An operator's thumb is joined to a force-feedback robot by this piece, worn on the thumb's end. Thumbs are up to 21 mm wide. A 10 mm wide hook-and-loop strap draws the piece tight. Under the tip of the thumb sits a 7 mm steel ball, which rests on a magnet, sunk 1.7 mm into the end of a round tip 8 mm across. The ball must be free to tilt up to 78° sideways in it, and the thumb lies at 35° to the magnet's face when the ball stands upright. Forces reach 3.6 N in any direction, and the magnet lets go at about 5 N. It touches skin and must go on and off quickly; two are needed a year.

The holder is a thimble with a 21 mm bore, a closed, rounded nose and a 1.2 mm wall. It is about 31 mm long.

Thumbs vary, so four slots, each 2.6 mm wide, run in from the open end. They take 10.4 mm out of the circumference, so the strap can draw the bore in by about 3 mm before the slots are shut. The bore is therefore no wider than the widest thumb, 21 mm, and suits thumbs of about 18 to 21 mm. A 24 mm bore would close only to about 21 mm, and any slimmer thumb would stay loose in it. Thumbs under about 18 mm need a holder with a smaller bore still. The mouth flares by 0.8 mm, which eases the thumb in and keeps the strap from slipping off.

The ball hangs on a stem under the nose. The stem is only 4.3 mm thick, so that the ball can tilt far before the stem meets the magnet's mouth. Its end is hollowed to the ball's radius for bonding. That gives about 16 mm² of glue, and 5 N straight off it is 0.3 MPa. With the stem tilted far over, the same 5 N pulls sideways at the ball's centre, 3 mm from the glue: 15 N mm on a 4.3 mm round, or about 2 MPa at its edge. Epoxy on roughened, degreased faces holds that.

PA12 is tough enough for thin tongues that bend at each use. Powder printing makes the raked, slotted shape in one piece, left in its own colour.

The part in FreeCAD (millimetres):

```python
"""Thumb holder."""

import math
import FreeCAD as App
import Part
from FreeCAD import Vector


BALL = 7
HOLDER_WALL = 1.2
HOLDER_RAKE = 35
HOLDER_LENGTH = 21
HOLDER_FLARE = 0.8
STRAP_END = -18.5
THUMB_BORE = 21  # the widest thumb; the strap draws it about 3 mm closer


def about_z(face):
    """Revolves an (x, z) face."""
    solid = face.revolve(Vector(0, 0, 0), Vector(0, 0, 1), 360)
    if solid.Volume < 0:
        solid.reverse()
    return solid


def thimble(bore_size):
    """A holder's axis, from the centre of its ball."""
    return App.Placement(Vector(0, 0, 0.6 * bore_size + 4.2), App.Rotation(Vector(0, 1, 0), -90 - HOLDER_RAKE))


bore_size = THUMB_BORE

axis = thimble(bore_size)


def profile(wall):
    radius, nose = bore_size / 2 + wall, 0.42 * bore_size + wall
    flat = radius - nose
    middle = nose * math.sqrt(0.5)
    top = Part.LineSegment(Vector(0, 0, nose), Vector(flat, 0, nose)).toShape()
    arc = Part.Arc(Vector(flat, 0, nose), Vector(flat + middle, 0, middle), Vector(radius, 0, 0)).toShape()
    sides = Part.makePolygon([
        Vector(radius, 0, 0),
        Vector(radius, 0, STRAP_END),
        Vector(radius + HOLDER_FLARE, 0, -HOLDER_LENGTH),
        Vector(0, 0, -HOLDER_LENGTH),
        Vector(0, 0, nose),
    ])
    return Part.Face(Part.Wire([top, arc] + sides.Edges))


def slot(radius, top, bottom):
    """A round-topped slot, cut right through along x."""
    arc = Part.Arc(Vector(-20, -radius, top), Vector(-20, 0, top + radius), Vector(-20, radius, top)).toShape()
    sides = Part.makePolygon([
        Vector(-20, radius, top),
        Vector(-20, radius, bottom),
        Vector(-20, -radius, bottom),
        Vector(-20, -radius, top),
    ])
    return Part.Face(Part.Wire([arc] + sides.Edges)).extrude(Vector(40, 0, 0))


part = about_z(profile(HOLDER_WALL)).transformed(axis.toMatrix())
part = part.fuse(Part.makeCylinder(4.3 / 2, 4.5, Vector(0, 0, 2))).removeSplitter()
part = part.cut(about_z(profile(0)).transformed(axis.toMatrix()))
for turn in (45, 135):
    turned = axis * App.Placement(Vector(0, 0, 0), App.Rotation(Vector(0, 0, 1), turn))
    part = part.cut(slot(1.3, -1.5, -HOLDER_LENGTH - 2).transformed(turned.toMatrix()))
part = part.cut(Part.makeSphere(BALL / 2))

result = part.removeSplitter()
Part.show(result)
```
